An operator adjusts a slide with a screw, 2 mm a turn, to suit the pipe size. He needs to see where the slide stands and to find a setting again.

- The slide moves 108 mm in all, 54 to each side of the middle.
- Its front edge is the pointer and stands 30 mm off the disc. Its side face runs parallel to the scale's line of screws, 7 mm away.
- Two tapped M4 holes, 136 mm apart, centred on the travel, in a flat steel disc.
- On the pointer's side a bearing block passes 10 mm from the line of screws; stay short of it.
- The disc turns at 8 rpm among plastic chips and a film of oil, and is wiped with rags.
- 60 a year.

Oil and rags would soon remove print, so the marks are engraved. Stainless 304 needs no paint that could fill or hide them, and one laser both engraves and cuts the plate.

The plate is 150 × 16 × 1.5 mm with rounded corners. Its half width of 8 stays short of the passing block, and two 4.5 mm holes at 136 match the disc.

There are 23 lines, 5 mm apart, from −55 to +55, so both ends of the travel are covered. Every second line is 8 mm long and the others 5, which lets the eye count in tens. One step is two and a half turns of the screw, and a millimetre or two can be judged between lines, but only by sighting along the slide's flat front face. The pointer stands 28.5 mm above the lines, so a look 10° aslant along the travel misreads by 5 mm, a whole step.

The lines start 1 mm inside the edge, 7 mm from the screws. That is exactly where the slide's side face runs, so the pointer meets their ends when read square on. They are 0.2 wide and 0.3 deep. The scale has no figures; settings are counted from the end lines.

The part in CadQuery (millimetres):

```python
"""Setting scale."""

import cadquery as cq

SCALE = (150, 16, 1.5)
SCALE_HOLES = 136
TICK = 5
TICK_IN = 1
CLEAR = {4: 4.5}


def scale_ticks():
    """Place and length of each tick; the slide's front edge is the pointer."""
    return [(TICK * k, 5 if k % 2 else 8) for k in range(-11, 12)]


length, width, t = SCALE
scale = (
    cq.Workplane("XY")
    .box(length, width, t, centered=(True, True, False))
    .edges("|Z")
    .fillet(2)
)
holes = (
    cq.Workplane("XY")
    .pushPoints([(-SCALE_HOLES / 2, 0), (SCALE_HOLES / 2, 0)])
    .circle(CLEAR[4] / 2)
    .extrude(t)
)

ticks = cq.Workplane("XY").workplane(offset=t - 0.3)
for x, tick in scale_ticks():
    ticks = ticks.moveTo(x, (width - tick) / 2 - TICK_IN).rect(0.2, tick)

result = scale.cut(holes).cut(ticks.extrude(0.3))
```
